Five power devices in a server supply shed 24.4 W into this part, in air blown along it. The supply draws that air in at 45 °C, and other parts warm it by 7 K on the way, to 52 °C. It should stay under 100 °C. Datum: the board's top, and the middle of the mounting plate (x along the air, y across).
- M3 fixings, devices upright against the plate: bridge at x = -18, height 13; boost switch 1.5, diode 16.5, all on the -y face; transistors at 9 and 24 on the +y face. These four are at height 16.
- A temperature sensor, also M3, at x = 1.5, height 28.
- Two solder pins, 2 mm, go into the board at x = ±28.
- A choke, y -25 to -11, is 32.5 tall. A capacitor, y 8 to 38, is 45 tall and needs 4 mm above it.
- The part is live at 400 V: stay within y -21 to 34, height 63 and length 65.
- 100,000 a year.

The floor is taken by the choke and the capacitor, but the space above them is free. So the plate stands on edge and spreads out at the top. All its fins run along the air, which makes the section constant: a 6063-T6 extrusion, sawn to 61 and drilled and tapped in a jig.

The plate is 5 thick, enough thread for M3, and starts 3.5 above the board. Eight level fins, 16 long, reach over the choke; the lowest clears it by 2.2. On the other side a 2.5 mm wing at height 50, 5 above the capacitor, carries eight upright fins. Fins are 1.2 thick at 3.8 pitch, leaving 2.6 for air.

The outline is about 595 mm round, so 61 mm gives 0.036 m². At 16 W/m²K, 24.4 W raises it 42 K on average, to 94 °C. But the heat climbs some 20 mm of plate before it meets a fin, so the devices' end runs about 12 K hotter: 106 °C, which misses the limit by 6 K. Before it is made, it must grow to 65 long with level fins of 18.5, the pins staying at ±28; that brings the hot end only to 100 °C. The fins also need about half as much air again, for 20 W/m²K and some 93 °C; that needs a test. Two holes in the lower edge, 2 across and 6 deep, take the pins.

CAD program (CadQuery, mm):

```python
"""Heat sink."""

import cadquery as cq

M3 = 3
SINK_T = 5
SINK_FOOT = 3.5
SINK_H = 62.5
DEVICE_Z = 16
BRIDGE_Z = 13
FIN_T, FIN_PITCH, FINS, FIN_REACH, WING_Z, WING_T = 1.2, 3.8, 8, 16, 50, 2.5
PIN_D = 2
PIN_DEPTH = 6
PIN_INSET = 2.5
SINK_L = 61
DEVICE_XS = [-18] + [1.5 + 7.5 * k for k in range(4)]
SENSOR = (DEVICE_XS[1], 28)  # x, z on the sink, over the boost switch
SINK_HOLES = [(DEVICE_XS[0], BRIDGE_Z), *[(x, DEVICE_Z) for x in DEVICE_XS[1:]], SENSOR]
SINK_PINS = [(s * (SINK_L / 2 - PIN_INSET), 0) for s in (-1, 1)]


def sink_body():
    """It fills the upper half of the case: level fins over the boost choke, and a wing with upright ones over the bulk capacitor."""
    level_fins = [(-SINK_T / 2 - FIN_REACH, SINK_H - k * FIN_PITCH - FIN_T) for k in range(FINS)]
    upright_fins = [(SINK_T / 2 + (k + 1) * FIN_PITCH - FIN_T, WING_Z) for k in range(FINS)]
    return (
        cq.Workplane("YZ")
        .moveTo(0, (SINK_FOOT + SINK_H) / 2)
        .rect(SINK_T, SINK_H - SINK_FOOT)
        .extrude(SINK_L / 2, both=True)
        .pushPoints(level_fins)
        .rect(FIN_REACH, FIN_T, centered=False)
        .extrude(SINK_L / 2, both=True)
        .moveTo(SINK_T / 2, WING_Z)
        .rect(FINS * FIN_PITCH, WING_T, centered=False)
        .extrude(SINK_L / 2, both=True)
        .pushPoints(upright_fins)
        .rect(FIN_T, SINK_H - WING_Z, centered=False)
        .extrude(SINK_L / 2, both=True)
        .edges("|X")
        .fillet(0.5)
    )


result = (
    sink_body()
    .copyWorkplane(cq.Workplane("XZ", origin=(0, -SINK_T / 2, 0)))
    .pushPoints(SINK_HOLES)
    .hole(M3, SINK_T)
    .copyWorkplane(cq.Workplane("XY", origin=(0, 0, SINK_FOOT)))
    .pushPoints(SINK_PINS)
    .circle(PIN_D / 2)
    .cutBlind(PIN_DEPTH)
)
```
